- Left flank of a quadcopter's rear body, between two decks 24 mm apart. It supports a video unit and a battery socket, and leads in cooling air from the front.
- Datum: top of the lower deck, centreline, y forward; mm.
- Posts, 5 diameter, stand at (-14.5, -31.9) and (-12.2, -93.8).
- Video unit: 30.5 wide, 32.5 long, 14.5 high, 10 W, centred at (0, -60), its underside at z = 6.5. M2 screws come up through the deck at (-12.75, -47.25) and (-12.75, -72.75). A USB-C port, 8.4 x 2.6, opens in its left side at y = -60, z = 16.5.
- Battery socket: a flange 26 x 8.1 centred at (0, -85.1), underside at z = 20.5. It must stay up when the upper deck is off, also while a plug is pushed in.
- An antenna holder rests on this piece at z = 6.5, round the rear post.
- A propeller sweeps a 65 radius about (-89, -97).
- 5,000 a year, dusty and knocked about.

One moulding can do all these jobs if it is located by the two posts, so sleeves 8 mm across slip over them. The front sleeve is full height; the rear one stops at 6.5 mm and carries the antenna holder. I mould the piece in TPU, which takes knocks and damps the video unit. It has half a degree of draft, except in its straight bores and at the top of the front sleeve, and a two-plate tool.

Two 5.6 mm bosses, 6.5 mm high, carry the unit, and a 12 mm high wall stands against its side. Behind it, a full-height haunch bears two 1.6 mm ribs that reach in under the socket's flange and end at 20.5 mm. The haunch passes the propeller with about 7 mm to spare.

The air scoop has walls of about 1.5 mm and a sloping roof. It is open to the front, inward and below, so the deck closes it and its core draws straight down. The front post's sleeve stands in its mouth and leaves little more than 2 mm beside it, so the airflow has to be tried. If that sleeve narrowed upward like the rest, the core would catch on it under the roof by 22.5 x tan 0.5° = 0.2 mm a side. So it tapers the other way, from 8 mm across at the roof to 7.6 mm at the deck, and the tool's lower half forms it all round. Its top 2.5 mm are straight, because the upper half shapes the part that stands out over the roof's slope.

The part in FreeCAD (millimetres):

```python
"""Left side piece."""

import math
import FreeCAD as App
import Part
from FreeCAD import Vector

BAY = 24  # between lower and upper deck; a battery strap has 3 mm over the video unit
M2_CLEAR = 2.2
DRAFT = 1
MIDDLE_POST = (14.5, -31.9)
REAR_POST = (12.2, -93.8)
POST_D = 5
VIDEO_Y, VIDEO_PITCH = -60, 25.5  # the 25.5 mm video-unit pattern
VIDEO_SCREWS = [(VIDEO_PITCH / 2, VIDEO_Y + way * VIDEO_PITCH / 2) for way in (1, -1)]
SOCKET_Y = -85.1
SLEEVE_D, SIDE_WALL, SIDE_WALL_HIGH = 8, (15.3, 17), 12
SLEEVE_STRAIGHT = 2.5  # the front sleeve's top, at the scoop's roof, where both halves of the tool touch it
SCOOP = [(14.5, -30, 0), (22.3, -30, 1), (21.6, -39.8, 5), (17, -43.6, 0), (15.4, -43.6, 0), (15.4, -36, 0)]
SCOOP_ROOM = [(12, -29, 0), (20.8, -29, 0), (20.2, -39, 4), (16.8, -41.8, 0), (12, -41.8, 0)]  # cooling inlet
SCOOP_EDGE, SCOOP_SLOPE, SCOOP_ROOF = 17, 55, 1.5
HAUNCH = [(15.3, -71.5, 0), (17, -71.5, 0), (18.4, -74.5, 2), (18.4, -83.5, 6), (16.4, -88, 1), (14, -88, 0.5), (14, -76.4, 0), (15.3, -76.4, 0)]
SIDE_EAR = [(16, -43.2), (17.9, -45.5, 2), (17.9, -51, 2), (16, -53.8)]
TAIL_LINK, VIDEO_BOSS_D, LEDGE = (13.6, 15.8), 5.6, 6.5
SOCKET_RIB, SOCKET_RIB_FROM, SOCKET_RIB_PITCH = 1.6, 9.2, 4  # the battery socket stays on these ribs when the upper deck is off
SOCKET_FLANGE = (26, 3.5)


def rounded(corners, inset=0):
    """A polygon whose corners (x, y, radius) are rounded; inset moves all its sides inward."""
    corners = [(Vector(x, y, 0), r) for x, y, r in [(*c, 0)[:3] for c in corners]]
    if sum(a.cross(b).z for (a, _), (b, _) in zip(corners, corners[1:] + corners[:1])) < 0:
        corners.reverse()
    turns = []
    for (last, _), (at, r), (following, _) in zip(corners[-1:] + corners, corners, corners[1:] + corners[:1]):
        come, go = (at - last).normalize(), (following - at).normalize()
        half = math.atan2(come.cross(go).z, come.dot(go)) / 2
        at = at + Vector(-come.y, come.x, 0) * inset - come * (inset * math.tan(half))
        back = (r - math.copysign(1, half) * inset) * abs(math.tan(half)) if r else 0
        middle = at
        if back:
            middle = at + (go - come).normalize() * (back * math.tan(abs(half) / 2))
        turns.append((at - come * back, middle, at + go * back, back))
    edges = []
    for (start, middle, end, back), (onward, _, _, _) in zip(turns, turns[1:] + turns[:1]):
        if back:
            edges.append(Part.Arc(start, middle, end).toShape())
        edges.append(Part.LineSegment(end, onward).toShape())
    return Part.Wire(edges)


def drafted(corners, z, high, draft=DRAFT / 2):
    """A prism from z that narrows by its draft, upward or (with a negative height) downward."""
    start = rounded(corners).translated(Vector(0, 0, z))
    end = rounded(corners, inset=abs(high) * math.tan(math.radians(draft))).translated(Vector(0, 0, z + high))
    return Part.makeLoft([start, end], True, True)


def scoop_slope(wall):
    """All that lies above the scoop's roof, and this much of the roof."""
    reach = 12
    fall = reach * math.tan(math.radians(SCOOP_SLOPE))
    profile = rounded([(0, BAY), (SCOOP_EDGE, BAY), (SCOOP_EDGE + reach, BAY - fall), (SCOOP_EDGE + reach, 2 * BAY), (0, 2 * BAY)], inset=-wall)
    profile = profile.rotated(Vector(0, 0, 0), Vector(1, 0, 0), 90).translated(Vector(0, 100, 0))
    return Part.Face(profile).extrude(Vector(0, -200, 0))


def scoop_room():
    return drafted(SCOOP_ROOM, 0, BAY).cut(scoop_slope(SCOOP_ROOF))


def make_right_side_piece():
    """Air scoop, side wall, and seats of the video unit and the battery socket; z = 0 is the lower deck's top."""
    inner, outer = SIDE_WALL
    narrowing = math.tan(math.radians(DRAFT / 2))
    side = drafted(SCOOP, 0, BAY).cut(scoop_slope(0)).cut(scoop_room())
    parts = [
        drafted([(inner, -42.6), (outer, -42.6), (outer, -73), (inner, -73)], 0, SIDE_WALL_HIGH),
        drafted(HAUNCH, 0, BAY),
        drafted([(TAIL_LINK[0], -86), (TAIL_LINK[1], -86), (TAIL_LINK[1], REAR_POST[1]), (TAIL_LINK[0], REAR_POST[1])], 0, LEDGE),
        drafted(SIDE_EAR, 0, LEDGE),
    ]
    for way in (-1, 1):
        y = SOCKET_Y + way * SOCKET_RIB_PITCH / 2
        low, high = y - SOCKET_RIB / 2, y + SOCKET_RIB / 2
        parts.append(drafted([(SOCKET_RIB_FROM, low), (inner, low), (inner, high), (SOCKET_RIB_FROM, high)], 0, BAY - SOCKET_FLANGE[1]))
    # The front sleeve narrows downward, because the scoop's core draws down past it
    low = BAY - SLEEVE_STRAIGHT
    parts.append(Part.makeCone(SLEEVE_D / 2 - low * narrowing, SLEEVE_D / 2, low, Vector(*MIDDLE_POST, 0)))
    parts.append(Part.makeCylinder(SLEEVE_D / 2, SLEEVE_STRAIGHT, Vector(*MIDDLE_POST, low)))
    for at, across, high in [(REAR_POST, SLEEVE_D, LEDGE), *[(at, VIDEO_BOSS_D, LEDGE) for at in VIDEO_SCREWS]]:
        parts.append(Part.makeCone(across / 2, across / 2 - high * narrowing, high, Vector(*at, 0)))
    for part in parts:
        side = side.fuse(part).removeSplitter()
    for at, across in [(MIDDLE_POST, POST_D), (REAR_POST, POST_D), *[(at, M2_CLEAR) for at in VIDEO_SCREWS]]:
        side = side.cut(Part.makeCylinder(across / 2, BAY + 2, Vector(*at, -1)))
    return side.removeSplitter()


result = make_right_side_piece().mirror(Vector(0, 0, 0), Vector(1, 0, 0))
Part.show(result)
```
